Inside an air cylinder's end piece, a 4.76 mm rubber ball lets air in and stops it going out. This plug closes the ball's chamber from outside, backs up its spring and limits its lift to a little over 1 mm.

All depths run from the block's side. The hole has a 1/4-40 thread, 9 mm deep, with a 7.1 mm O-ring seat in its first 1.3 mm, for a ring of 5.5 x 1 mm. The closed ball's centre lies 11.7 mm deep. The spring is 2.24 mm outside and 6.35 mm long when free, with 0.17 N/mm; it should press the closed ball with about 0.14 N. Pressure reaches 10.3 bar, and the ball must drop back as soon as the flow reverses. The plug gets removed for cleaning with an ordinary spanner. We need 1,200 a year.

The nose does the work here. It ends 8.5 mm deep, so the ball can lift 1.2 mm before it rests on the rim. A 2.5 mm pocket, 4.5 mm deep, guides the spring and leaves it 5.5 mm long on the closed ball, which gives the 0.14 N.

A lifted ball would seal that pocket like a cork. At 6 bar, pressure across 4.9 mm² could hold it there with 2.9 N, while the spring pushes back with only 0.34 N. A slot across the nose, 1.5 mm wide and 0.4 mm deep, vents the pocket so the spring always wins.

The rest is a plain fitting: a 3/8 in hexagon 2.2 mm thick, a 5.5 mm neck for the O-ring, then the thread. I turn it from C360 hexagon bar, which cuts fast and doesn't rust, and mill the slot afterwards.

CAD program (OpenSCAD, mm):

```openscad
// Check plug.

$fn = 96;
eps = 0.01;

IN = 25.4;
UNS_14_D = 6.35;  // 1/4-40
POCKET_D = 2.5;
POCKET_DEPTH = 4.5;
VENT_W = 1.5;  // a slot across the check plug's nose keeps the lifted ball from sealing the spring's pocket
VENT_DEPTH = 0.4;
HEX_AF = 3 / 8 * IN;
HEX_T = 2.2;
HEX_FACE_D = 9.3;
FITTING_NECK_D = 5.5;
FITTING_NECK_L = 1.3;
FITTING_THREAD_L = 8;
FITTING_L = 8.5;

module hexagon(across_flats) {
    circle(d = across_flats / cos(30), $fn = 6);
}

// Half the section of a round piece, from [diameter, z] points.
module outline(points) {
    polygon([for (p = points) [p[0] / 2, p[1]]]);
}

// The diameter round a hexagon's corners, and how far a 30 degree chamfer from diameter face runs down to it.
function turned_corner(across_flats) = across_flats / cos(30) + 0.2;
function turned_drop(across_flats, face) = (turned_corner(across_flats) - face) / 2 * tan(30);

// A hexagon head above z = 0, its corners turned at 30 degrees, on a 1/4-40 shank with a plain nose.
module fitting_outline() {
    corner = turned_corner(HEX_AF);
    drop = turned_drop(HEX_AF, HEX_FACE_D);
    flank = (UNS_14_D - FITTING_NECK_D) / 2;
    outline([
        [0, HEX_T],
        [HEX_FACE_D, HEX_T],
        [corner, HEX_T - drop],
        [corner, 0],
        [FITTING_NECK_D, 0],
        [FITTING_NECK_D, -FITTING_NECK_L],
        [UNS_14_D, -FITTING_NECK_L],
        [UNS_14_D, flank - FITTING_THREAD_L],
        [FITTING_NECK_D, -FITTING_THREAD_L],
        [FITTING_NECK_D, -FITTING_L],
        [0, -FITTING_L]
    ]);
}

module plug() {
    difference() {
        intersection() {
            rotate_extrude() fitting_outline();
            linear_extrude(2 * HEX_AF, center = true) hexagon(HEX_AF);
        }
        translate([0, 0, -FITTING_L - eps])
            cylinder(d = POCKET_D, h = POCKET_DEPTH + eps);
        translate([-UNS_14_D / 2, -VENT_W / 2, -FITTING_L - eps])
            cube([UNS_14_D, VENT_W, VENT_DEPTH + eps]);
    }
}

plug();
```
